Two of these a year carry the hinge of a tipping basket on an underwater vehicle's deck.

- Datum: the hinge's axis at x = z = 0, x forward; y along the axis from the block's middle.
- Shaft: 7.95 mm in diameter, turning through 120 degrees, wet and without grease.
- Deck: its top at z = -18, 4 mm thick. A window's edge runs along y at x = -8, with the opening behind it. A slot 5.5 mm wide runs along y at x = 15, for one M5 screw.
- The basket's lug turns beside the block, its face at y = 10.
- The basket's front bar sweeps over the top and comes within 8.9 mm of the axis.
- Load: about 20 N in any direction, if the basket jams 100 mm from its axis at the full drive of 2 N m.

A single screw in a slot would let the block twist, and the shaft would bind. So a lip reaches 4 mm down into the window and lies 0.2 mm from its edge. That gap alone would still let the block turn 1.3 degrees about its screw, and the bore's play takes up only 0.6. So the block is pushed forward until the lip bears on the edge over its whole width, and is held there while the screw is tightened; this keeps the bore in line with the slot.

PA12 runs wet on a smooth shaft without a bush, so block and bearing are one sintered piece. The bore is reamed to 8.15 and leaves 0.2 mm of play. It is 18 mm long, which leaves 1 mm to the lug.

The round head is 17 mm across. Its radius of 8.5 just passes under the sweeping bar, and still leaves 4.4 mm of wall round the bore. The foot is 7 mm thick, with a 5.5 mm hole for the M5 screw.

The model, in CadQuery:

```python
"""Pillow block."""

import cadquery as cq

CLEAR = {3: 3.4, 4: 4.5, 5: 5.5, 6: 6.6}
LEAD_IN = 0.4
BASE_LOW, BASE_T = 55, 6
BASE_TOP = BASE_LOW + BASE_T
POST_L = 160
DECK_LOW, DECK_T = BASE_TOP + POST_L, 4
DECK_TOP = DECK_LOW + DECK_T
WINDOW_FRONT = 255
FRONT_SLOT_X = 278
HINGE_X = 263
HINGE_Z = 243
PILLOW_W = 18
PILLOW_FOOT = 7
PILLOW_BORE = 8.15

low, half, edge = DECK_TOP - HINGE_Z, PILLOW_W / 2, WINDOW_FRONT - HINGE_X - 0.2

foot = (
    cq.Workplane("XY", origin=(0, 0, low))
    .polyline([(edge, -half), (24, -half), (28, -4), (28, 4), (24, half), (edge, half)])
    .close()
    .moveTo(FRONT_SLOT_X - HINGE_X, 0)
    .circle(CLEAR[5] / 2)
    .extrude(PILLOW_FOOT)
)
web = (
    cq.Workplane("XZ")
    .polyline([(edge - 4, low - DECK_T), (edge, low - DECK_T), (edge, low), (7, low), (7, -4), (-8, -4), (edge - 4, low + 4)])
    .close()
    .extrude(half, both=True)
)
boss = cq.Workplane("XZ").circle(17 / 2).extrude(half, both=True)
bore = cq.Workplane("XZ").circle(PILLOW_BORE / 2).extrude(PILLOW_W, both=True)

# A bore with a lead-in.
result = (
    foot.union(web)
    .union(boss)
    .cut(bore)
    .faces("<Y or >Y")
    .edges("%CIRCLE")
    .edges(cq.selectors.RadiusNthSelector(0))
    .chamfer(LEAD_IN)
)
```
